Two fans at the rear of a bench shaker should draw their air through the fins of its heat sink and not round them, which takes a partition, 3,000 a year, loaded only by suction and cables. With x from the machine's middle and z from the bench, it is screwed with M4 to the rear edge of the drive plate at (±80, 51); the circling sink comes within 1 mm of its front, with fins from z = 81 up between side legs 53 to 56 mm out. The housing's floor is at z = 12, its walls are at x = ±95.7 by the floor, ±101.5 at z = 40.5 and ±103.8 at z = 95, and its ceiling rises from 96 at x = ±100 to 102.5 at ±89.5; cables pass in grommets for 16 mm holes in 1.5 mm sheet at (-86, 70) and (80, 71), and four 1.2 mm leads from the cover are laid in from above at x = 72.

Air takes the easiest way, so the sheet follows the housing's inside with a gap of about 1 mm and has its one large opening behind the fins. That opening is 110 mm wide, which puts its edges behind the sink's side legs at mid-orbit, and runs from z = 79 to the top.

The part is flat, so nothing reaches forward to the sink, which passes 1 mm in front. A laser cuts the whole outline from galvanised DX51D without a tool, and the zinc protects it inside the housing. The 1.5 mm thickness is what the grommets' grooves take.

Two 4.5 mm holes fit the M4 screws, and two of 16 mm the grommets, which keep the cables off the cut edge. The cover's leads get a 6 mm notch, open at the top, so that they can be laid in while the cover is held above, with no threading. Bare, they would lie on the notch's cut edge, which can chafe them through to the steel as the machine shakes. The designer of the cover's wiring is therefore asked for a heat-shrink sleeve, 40 mm long, round all four where they cross the sheet: four of 1.2 mm bundle to 2.9 mm, or about 4 mm with the sleeve, which drops into the notch with 2 mm to spare.

The model, in FreeCAD:

```python
"""Bulkhead. Shuts the housing off behind the platform, so that the fans draw their air through the fins.
Drawn lying flat: y is the height z over the bench, and the upper face looks forward to the sink."""

import math

import FreeCAD as App
import Part
from FreeCAD import Vector

CHASSIS_Z = 46
CHASSIS_T = 10
BULKHEAD, BULKHEAD_T = [(95, 13), (100.7, 40.5), (103.2, 95), (97, 95), (87, 101.5), (55, 101.5), (55, 79)], 1.5  # x and z of its right half
BULKHEAD_SCREWS = [(x, CHASSIS_Z + CHASSIS_T / 2) for x in (-80, 80)]
GROMMETS, GROMMET_HOLE = [(-86, 70), (80, 71)], 16
LEAD_NOTCH = (72, 98, 6)  # x, z and width: open at the top, for the leads from the cover in their sleeve, about 4 across


def both_halves(corners):
    return corners + [(-x, y) for x, y in reversed(corners)]


def outline(corners, radius):
    """A symmetric outline with round corners, from the corners of its right half."""
    points = [Vector(x, y, 0) for x, y in both_halves(corners)]
    arcs = []
    for i, p in enumerate(points):
        a = (points[i - 1] - p).normalize()
        b = (points[(i + 1) % len(points)] - p).normalize()
        half = a.getAngle(b) / 2
        setback = radius / math.tan(half)
        middle = p + (a + b).normalize() * (radius / math.sin(half) - radius)
        arcs.append((p + a * setback, middle, p + b * setback))
    edges = []
    for i, (start, middle, end) in enumerate(arcs):
        edges.append(Part.LineSegment(arcs[i - 1][2], start).toShape())
        edges.append(Part.Arc(start, middle, end).toShape())
    return Part.Face(Part.Wire(edges))


bulkhead = outline(BULKHEAD, 2).extrude(Vector(0, 0, BULKHEAD_T))

cutters = []
for places, d in ((BULKHEAD_SCREWS, 4.5), (GROMMETS, GROMMET_HOLE)):
    for x, z in places:
        cutters.append(Part.makeCylinder(d / 2, BULKHEAD_T, Vector(x, z, 0)))
x, z, width = LEAD_NOTCH
notch = Part.makeBox(width, width, BULKHEAD_T, Vector(x - width / 2, z, 0))
notch = notch.fuse(Part.makeCylinder(width / 2, BULKHEAD_T, Vector(x, z, 0))).removeSplitter()
cutters.append(notch)

result = bulkhead.cut(cutters).removeSplitter()
Part.show(result)
```
